L2 is one of four live conductors lying face to face in a 2 m fire-resistant busway section. Sizes run from its mid-length, mid-height and the middle plane of its straight part.
- 1250 A at 50 Hz; 50 kA for 1 s; surroundings up to 40 °C.
- Joint packs at both ends take a blade 120 x 5, ending at 980, straight from 928 and set 8.5 toward L1.
- It lies between L3 and L1 at a pitch of 7.5 up to 888, clamped to 855. L3 runs on straight; L1 turns away at 30° from 893.
- Every bar wears insulation, 1.25 thick at mid-length and 1.0 over the fan-out.
- After 180 minutes at 950 °C in a riser, it must still hang in place. A ceramic stop at mid-length faces each edge; its R23 nose reaches to 54 from mid-height and needs 0.75 to the insulation.
- 6,000 a year.

At 950 °C aluminium would have melted, at 660 °C, so the bar is copper ETP. It is cut from tinned 120 x 5 stock in one piece from tip to tip. Fully rounded edges leave 595 mm², or 2.1 A/mm², and give the insulation no corner to split on.

Both ends are cranked 8.5 at 18°, starting at 893, outside the clamped length. At L1's 30° the two bars would run parallel with only 7.5 × cos 30° − 5 = 1.5 between them, and their insulation needs 2.0.

At mid-length each edge has a scallop of R25, 8 deep. With 1.25 of insulation in it, the stop's nose keeps its 0.75. Once the clamp has gone, the bar's 10 kg rests there. The scallops leave 518 mm², which carries 97 A/mm² in a fault and heats by about 60 K in the second.

Bevels 1 deep and 3 long on both flats lead each tip into the pack.

The model, in build123d:

```python
"""Bar L2."""

from math import copysign, radians, tan
from build123d import *

LENGTH = 1960  # over the tips; the joint pack makes it 2000
BAR_HEIGHT = 120  # centred in the housing
BAR_THICKNESS = 5
EARTH_THICKNESS = 2.5
TIP_PITCH = 16
TIP_BEVEL = (1, 3)  # deep and long, off each flat of a live tip, leads into the joint pack
CRANK_X = 893
CRANK_RADIUS = 8  # inside
CRANK_ANGLE = {"L1": 30, "L2": 18, "N": 18, "PE": 30}  # L3 runs straight
EARTH_SLOT = TIP_PITCH - BAR_THICKNESS  # between earth tip and N
WRAP = 1.25  # thirteen layers of mica
PHASES = ("N", "L3", "L2", "L1")
STACK_PITCH = BAR_THICKNESS + 2 * WRAP
PACKER = 1
ROOM_WIDTH = EARTH_THICKNESS + len(PHASES) * STACK_PITCH + 2 * PACKER
EARTH_Y = (EARTH_THICKNESS - ROOM_WIDTH) / 2
STACK_Y = EARTH_THICKNESS / 2  # middle of the four live bars
BAR_Y = {name: STACK_Y + (k - 1.5) * STACK_PITCH for k, name in enumerate(PHASES)}
CRANK = {name: (k - PHASES.index("L3")) * (TIP_PITCH - STACK_PITCH) for k, name in enumerate(PHASES)}
EARTH_TIP_Y = BAR_Y["N"] + CRANK["N"] - EARTH_SLOT - (BAR_THICKNESS + EARTH_THICKNESS) / 2
CRANK["PE"] = EARTH_TIP_Y - EARTH_Y
SCALLOP_RADIUS = 25  # gentle enough for the tape to follow
SCALLOP_DEPTH = 8  # leaves 520 mm2
SCALLOP_CHAMFER = 1
SCALLOP_Z = BAR_HEIGHT / 2 - SCALLOP_DEPTH + SCALLOP_RADIUS


def tip_bevel(bevel, end, face, side):
    """The wedge that comes off a tip at x = end, seen from above; its flat lies at y = face and looks toward side."""
    deep, long = bevel
    return (end - copysign(long, end), face), (end, face - side * deep), (end, face)


def bar_path(name, length):
    """The middle line of a conductor: straight through the housing, cranked out to its tip at both ends."""
    end, crank = length / 2, CRANK[name]
    with BuildLine() as path:
        if crank:
            knee = CRANK_X + abs(crank) / tan(radians(CRANK_ANGLE[name]))
            radius = CRANK_RADIUS + (EARTH_THICKNESS if name == "PE" else BAR_THICKNESS) / 2
            FilletPolyline((-end, crank), (-knee, crank), (-CRANK_X, 0), (CRANK_X, 0), (knee, crank), (end, crank), radius=radius)
        else:
            Line((-end, 0), (end, 0))
    return path.wire()


def scallops(wrap=0):
    """What both scallops and their chamfers take off a live bar, or off a bar with a wrap of that thickness."""
    face, wall, bevel = BAR_THICKNESS / 2 + wrap, SCALLOP_Z - SCALLOP_RADIUS + wrap, SCALLOP_CHAMFER + wrap / 2
    with BuildPart() as room:
        with BuildSketch(Plane.YZ):
            Polygon((-face, SCALLOP_Z), (-face, wall - bevel), (bevel - face, wall), (face - bevel, wall), (face, wall - bevel), (face, SCALLOP_Z), align=None)
        revolve(axis=Axis((0, 0, SCALLOP_Z), (0, 1, 0)))
        mirror(about=Plane.XY)
    return room.part


name = "L2"

path, seats = bar_path(name, LENGTH), scallops()
with BuildPart() as bar:
    with BuildSketch(Plane.YZ.offset(-LENGTH / 2)):
        with Locations((CRANK[name], 0)):
            SlotOverall(BAR_HEIGHT, BAR_THICKNESS, rotation=90)
    sweep(path=path)
    with BuildSketch():
        for end in (-LENGTH / 2, LENGTH / 2):
            for side in (-1, 1):
                Polygon(*tip_bevel(TIP_BEVEL, end, CRANK[name] + side * BAR_THICKNESS / 2, side), align=None)
    extrude(amount=BAR_HEIGHT / 2, both=True, mode=Mode.SUBTRACT)
    add(seats, mode=Mode.SUBTRACT)

result = bar.part
```
